Top and bottom, a swinging post turns on a pin in a fixed plate. Both pins should be alike; that makes 120 a year.

The post is already in place when the pin goes in from outside, through a dry bush of 30 bore and 16 long including its flange. It then enters a 24 mm hole in the post's end plate, which is 20 thick, and must be held there from the far side, where there is room for a cap of 44 across.

At the bottom, shim rings lie between bush and end plate, chosen from 1 to 15 to suit the weldments, plus up to 1 of play. The pin has to work with any of them.

The sideways load is up to 10 kN. The post is swung by hand a few times a day, in dust and rain, with no greasing.

The pin must pass the bush from outside, so its largest diameter is the journal. I make it 29.9 mm, stepping down to a 23.94 mm spigot for the end plate. The step is the shoulder: an M8 screw in the spigot's end pulls a cap against the far face and draws the shoulder tight. The spigot is 18 mm long, 2 less than the plate, so the cap clamps the plate.

With the thickest shims the bush ends 15 + 1 + 16 = 32 mm from the shoulder, so the journal is 32 mm long. With thin shims it simply stands out at the back.

That same case bends it most: 10 kN at about 24 mm is 240 N·m, or 180 MPa in the spigot at the shoulder. 42CrMo4 bears that easily. The bush sees 10,000 / (30 × 16) = 21 MPa.

It is turned from bar and hard-chromed, because an ungreased bush needs a smooth journal that doesn't rust. Chamfers at both ends lead it in.

CAD program (build123d, mm):

```python
"""Swing pin. Its cap draws the shoulder at z = 0 onto the post plate; the journal is long enough for any shim."""

import math
from build123d import *

SWING_SPIGOT = 24
SWING_JOURNAL = 32
POST_T = 20
PLAY = 0.1
SLIP = 0.06
PIN_TAP = 8
ARC = "arc"


def contour(*corners):
    """A face through corners (u, v). (u, v, radius) rounds the corner; (u, v, ARC) bows a side through that point."""
    points, runs, edges = [Vector(*c[:2]) for c in corners], [], []
    for k, (corner, p) in enumerate(zip(corners, points)):
        if len(corner) == 3 and corner[2] != ARC:
            a, b = (points[k - 1] - p).normalized(), (points[(k + 1) % len(points)] - p).normalized()
            half, r = math.radians(a.get_angle(b)) / 2, corner[2]
            runs.append([p + a * (r / math.tan(half)), p + (a + b).normalized() * (r / math.sin(half) - r), p + b * (r / math.tan(half))])
        else:
            runs.append([p])
    for k, run in enumerate(runs):
        after = (k + 1) % len(runs)
        if len(run) == 3:
            edges.append(Edge.make_three_point_arc(*run))
        if ARC in corners[k]:
            edges.append(Edge.make_three_point_arc(runs[k - 1][-1], run[0], runs[after][0]))
        elif ARC not in corners[after] and (run[-1] - runs[after][0]).length > 1e-6:
            edges.append(Edge.make_line(run[-1], runs[after][0]))
    return Face(Wire(edges))


def turned(*corners):
    """The half section of a round piece through corners (diameter, z); (diameter, z, c) chamfers the corner."""
    points, out = [Vector(c[0] / 2, c[1]) for c in corners], []
    for k, (corner, p) in enumerate(zip(corners, points)):
        near = (points[k - 1], points[(k + 1) % len(points)])
        out += [p + (q - p).normalized() * corner[2] for q in near] if len(corner) == 3 else [p]
    return contour(*((p.X, p.Y) for p in out))


def spin(*corners, mode=Mode.ADD):
    """Revolves a half section about z."""
    revolve(Plane.XZ * turned(*corners), Axis.Z, mode=mode)


tip = POST_T - 2
with BuildPart() as part:
    spin((0, -SWING_JOURNAL), (30 - PLAY, -SWING_JOURNAL, 1), (30 - PLAY, 0, 0.5), (SWING_SPIGOT - SLIP, 0), (SWING_SPIGOT - SLIP, tip, 1),
         (PIN_TAP, tip, 0.5), (PIN_TAP, tip - 20), (0, tip - 20))

result = part.part
```
